- Senses overload in a breaker: it carries 63 A, heats, bends and pulls a trip rod.
- Datum: lower end of the supply terminal's upright copper tail, on the inner face that the strip is brazed to. Heights go up; offsets go inward.
- A setting screw sticks 1.3 mm out of the tail's inner face at 8.8 mm height. The strip must stay clear of it.
- Trip rod: a 1.2 mm wire across the strip's outer side at 27.4 mm height.
- It must be able to bend outward 1.9 mm there, at 90 to 120 K above the room.
- A braid 10 mm wide is brazed to the inner side, from 20.9 to 25.9 mm.
- An arc rail 8 mm wide is brazed to the inner side of the foot, up to 2 mm height.
- Room: 14 mm wide; a ledge of the case at 30.6 mm.
- Yearly need: 300,000.

Bending sets the thickness. The free length from the top of the braze to the rod is about 24 mm. For a strip of common activity, 15e-6 per kelvin, the bend is 15e-6 x 24² / 0.5 = 0.017 to 0.018 mm per kelvin at 0.5 mm thickness. It reaches 1.9 mm about 105 K above the room. A strip of 0.8 mm would need some 170 K.

At 9 mm wide the section is 4.5 mm² and carries 14 A/mm². That is meant to run warm, and a low-resistance grade keeps the loss down.

The foot lies flat on the tail for about 3 mm. Above it the strip steps 1.8 mm inward, which clears the setting screw by 0.5 mm and leaves room to bend outward. The top ends at 28.9 mm, 1.5 mm past the rod. The outline is a plain rectangle with two wide bends, stamped from strip. The layer that expands more must face inward; the other way round the strip bends away from the rod and never trips.

The part in OpenSCAD (millimetres):

```openscad
/* Bimetal. The brief's datum lies at x = 22.8, z = 10.6; up is +z, inward is -x, and y = 0 is the middle of the width. */

$fn = 96;

TAIL_X = 22.8;
TAIL_Z = 10.6;
BIMETAL_T = 0.5;
BIMETAL_W = 9;
BIMETAL_X = 21;
BIMETAL_KNEES = [13.8, 16.8];
BIMETAL_TOP = 39.5;

BIMETAL = [
    for (p = [[TAIL_X, TAIL_Z], [TAIL_X, BIMETAL_KNEES[0]],
              [BIMETAL_X, BIMETAL_KNEES[1]], [BIMETAL_X, BIMETAL_TOP]])
        [p[0] - BIMETAL_T / 2, p[1]]
];

// Direction of the path's leg i, and the unit normal to the left of a direction.
function heading(path, i) =
    let (d = path[i + 1] - path[i]) atan2(d[1], d[0]);
function left(a) = [-sin(a), cos(a)];

// Line at distance s to the left of the path, whose corners are rounded at radius r.
function edge(path, r, s) =
    let (last = len(path) - 1, steps = ceil($fn / 8))
    [
        path[0] + s * left(heading(path, 0)),
        for (i = [1 : last - 1])
            let (
                a = heading(path, i - 1),
                b = heading(path, i),
                turn = sign(b - a),
                centre = path[i] + turn * r / cos((b - a) / 2) * left((a + b) / 2)
            )
            for (k = [0 : steps])
                centre + (s - turn * r) * left(a + (b - a) * k / steps),
        path[last] + s * left(heading(path, last - 1))
    ];

// Strip t x w, bent at inside radius r along a centre line.
module strip(path, t, w, r) {
    one_side = edge(path, r + t / 2, t / 2);
    other_side = edge(path, r + t / 2, -t / 2);
    rotate([90, 0, 0])
        linear_extrude(height = w, center = true)
            polygon(concat(
                one_side,
                [for (i = [len(other_side) - 1 : -1 : 0]) other_side[i]]
            ));
}

strip(BIMETAL, BIMETAL_T, BIMETAL_W, 2 * BIMETAL_T);
```
